A firefighting robot's water main comes up from inside its sealed hull and ends at the deck, where a removable water monitor bolts on. This part joins pipe, deck and monitor. Heights are from the deck's underside.

1. Monitor flange: DN80 PN16, 200 mm outside, eight 18 mm holes on a 160 mm circle, 78 mm port, flat underside.
2. The deck is 6 mm steel. Inside the bolt circle it may be cut open up to 140 mm.
3. The pipe below is 88.9 x 4 mm stainless and may end up to 40 mm down.
4. Pressure is 16 bar; the jet's recoil adds a tilting moment of 400 N m.
5. If the joint leaks, no water may get into the hull, nor through the bolt holes.
6. The monitor comes off often for repair.

To keep a leak outside, the sealing face has to stand above the deck. So the part is a 200 mm pad under the deck with a raised face, 132 mm across, that comes up through it. It rises 7 mm, 1 mm proud of the plate, and the monitor clamps on this face and not on the deck. The pad's rim is welded to the deck's underside all round, without a gap: a leak that runs down round the raised face or through the deck's stud holes stops at this weld.

An O-ring lies in a recess 91 mm wide and 2.3 mm deep. The recess is open toward the water, so pressure presses the ring against its outer wall.

The pad is 32 mm thick for eight blind M16 threads, 21.5 mm deep. Even the drill's point leaves 2.8 mm of metal, so no bolt hole opens into the hull. Pressure gives 10.4 kN, or 1.3 kN per stud; the recoil adds 1.25 kN. Together that is 16 MPa in an M16.

It is 304, to weld to the stainless pipe and resist rust. The shape is round, so it is turned from a ring blank and tapped in a jig.

The part in FreeCAD (millimetres):

```python
"""Pipe flange. DN80 PN16 pad with blind threads. Its raised face stands through the deck, so the water joint lies outside the hull."""

import math

import FreeCAD as App
import Part
from FreeCAD import Vector

WALL_TOP = 362
RIM_T = 10
GASKET_GAP = 2
DECK_T = 6
RIM_Z = WALL_TOP + RIM_T
DECK_Z = RIM_Z + GASKET_GAP + DECK_T
PORT = 78
DN80_D = 200
DN80_PCD = 160
DN80_FACE = 132
PEDESTAL_Z, PAD_T = DECK_Z + 1, 32
RING_CORD = 3
RING_GROOVE = (4, 2.3)  # width and depth of an O-ring's face groove
RING_SUNK = RING_GROOVE[1] / 2
PORT_RING = 85


def outline(corners):
    """A face in the XZ plane through the corners; a third number is the chamfer there."""
    ends = [Vector(corner[0], 0, corner[1]) for corner in corners]
    points = []
    for i, corner in enumerate(corners):
        if len(corner) > 2:
            for other in (ends[i - 1], ends[(i + 1) % len(ends)]):
                points.append(ends[i] + (other - ends[i]).normalize() * corner[2])
        else:
            points.append(ends[i])
    return Part.Face(Part.makePolygon(points + points[:1]))


def lathe(corners):
    """Revolves a half section (radius, z) about z; a third number is the chamfer there."""
    return outline(corners).revolve(Vector(0, 0, 0), Vector(0, 0, 1), 360)


def rod(d, low, high):
    return Part.makeCylinder(d / 2, high - low, Vector(0, 0, low))


def hole(d, depth):
    """A drilled hole down from the origin, with the drill's point."""
    return lathe([(0, 0), (d / 2, 0), (d / 2, -depth), (0, -depth - 0.3 * d)])


def round_of(pcd, count, start=0, z=0):
    angles = [math.radians(start + 360 * k / count) for k in range(count)]
    return [Vector(pcd / 2 * math.cos(a), pcd / 2 * math.sin(a), z) for a in angles]


top, seat = PEDESTAL_Z - DECK_Z + DECK_T, PORT_RING / 2 + RING_CORD
flange = lathe([(PORT / 2, -PAD_T), (DN80_D / 2, -PAD_T, 3), (DN80_D / 2, 0, 1), (DN80_FACE / 2, 0), (DN80_FACE / 2, top, 0.5), (seat, top), (seat, top - 2 * RING_SUNK), (PORT / 2, top - 2 * RING_SUNK)])
thread = hole(14, 25).fuse(rod(16, -21.5, 0)).removeSplitter()
for place in round_of(DN80_PCD, 8):
    flange = flange.cut(thread.translated(place))

result = flange.removeSplitter()
Part.show(result)
```
